- The driven end of a 1.3 m roller brush: it joins the roller's tube to its bearing and its belt pulley.
- Datum: inner face of the head's end plate, measured outward.
- Tube: aluminium, 34.925 mm outside, 1.6 mm wall, ending at -5. A 6 mm pin passes through brush, tube and journal at -17.
- Bearing: self-aligning, 15 x 35 x 14, from 0.5 to 14.5.
- Pulley: bore 12, from 19 to 47, with a 4 x 4 x 20 key. The belt runs at 29.
- Torque 4.8 N m at most, 300 rpm, either way. The belt pulls sideways with about 400 N.
- Sprayed with water. 600 a year.

The belt pulls 21.5 mm outside the bearing's middle, so 400 N makes 8.6 N m there. On a 15 mm shaft that is about 26 MPa. Strength is no trouble; water is, so the journal is turned from stainless 303.

A self-aligning bearing takes no moment, so the tube has to. A plug 50 mm long and 31.5 mm across goes into it with 0.1 mm of epoxy all round. The peak torque puts only 0.06 MPa on that bond. Should it fail, the cross pin alone bears on the tube's wall with 15 MPa.

The plug is bored out 28 mm across and 31 mm deep to save weight. It stays solid round the pin.

A 34 mm collar meets the tube's end without standing proud of it. A 19 mm shoulder stops the bearing's inner ring at 0.5 mm. The shaft then steps from 15 to 12 mm at 19 mm, where the pulley stops, and has a keyway 2.5 mm deep.

The part in OpenSCAD (millimetres):

```openscad
// Drive journal.

$fn = 96;
eps = 0.01;

EDGE = 0.5;  // lead-in chamfer of turned pieces
B2202 = [15, 35, 14];
BRUSH_L = 650;
HEAD_X = BRUSH_L + 5;  // inner face of the end plates
TUBE_D = 34.925;
TUBE_WALL = 1.6;
PLUG_L = 50;
PLUG_HOLLOW = [28, 31];
BOND_LINE = 0.1;
ROLLER_PIN = 6;
PIN_IN = 12;
PULLEY_SEAT = 12;
PULLEY_KEY = 4;
PULLEY_KEY_L = 20;
PULLEY_KEY_DEPTH = 2.5;
PULLEY_KEY_AT = 33;
BELT_PLANE = 29;

PLUG_D = TUBE_D - 2 * (TUBE_WALL + BOND_LINE);
TUBE_END = BRUSH_L - HEAD_X;
JOURNAL_D = B2202[0] + 0.011;  // m5
JOURNAL_STEPS = [
    [PLUG_D, TUBE_END],
    [34, -2],
    [19, 0.5],
    [JOURNAL_D, BELT_PLANE - 10],
    [PULLEY_SEAT, BELT_PLANE + 18]
];

// An outer corner: the end of the piece, or a step down to the neighbour n.
function is_corner(steps, k, n) =
    n < 0 || n >= len(steps) ? true : steps[k][0] - steps[n][0] > 2 * EDGE;

// Radius and z along a turned skin; steps: [diameter, z at which it ends]. Each outer corner is chamfered.
function contour(start, steps) = [
    for (k = [0 : len(steps) - 1])
        let (
            r = steps[k][0] / 2,
            low = k == 0 ? start : steps[k - 1][1],
            end = steps[k][1]
        )
        each concat(
            is_corner(steps, k, k - 1) ? [[r - EDGE, low], [r, low + EDGE]] : [[r, low]],
            is_corner(steps, k, k + 1) ? [[r, end - EDGE], [r - EDGE, end]] : [[r, end]]
        )
];

module turned(start, steps) {
    rotate_extrude()
        polygon(concat(
            [[0, start]],
            contour(start, steps),
            [[0, steps[len(steps) - 1][1]]]
        ));
}

module pulley_keyway() {
    reach = (PULLEY_KEY_L + 0.2 - PULLEY_KEY) / 2;
    translate([PULLEY_SEAT / 2 - PULLEY_KEY_DEPTH, 0, PULLEY_KEY_AT])
        hull()
            for (z = [-reach, reach])
                translate([0, 0, z])
                    rotate([0, 90, 0])
                        cylinder(d = PULLEY_KEY, h = PULLEY_KEY_DEPTH + eps);
}

module journal_bore() {
    translate([0, 0, TUBE_END - PLUG_L - eps])
        cylinder(d = PLUG_HOLLOW[0], h = PLUG_HOLLOW[1] + eps);
}

module pin_hole() {
    translate([0, 0, TUBE_END - PIN_IN])
        rotate([0, 90, 0])
            cylinder(d = ROLLER_PIN, h = PLUG_D + 2, center = true);
}

difference() {
    turned(TUBE_END - PLUG_L, JOURNAL_STEPS);
    pulley_keyway();
    journal_bore();
    pin_hole();
}
```
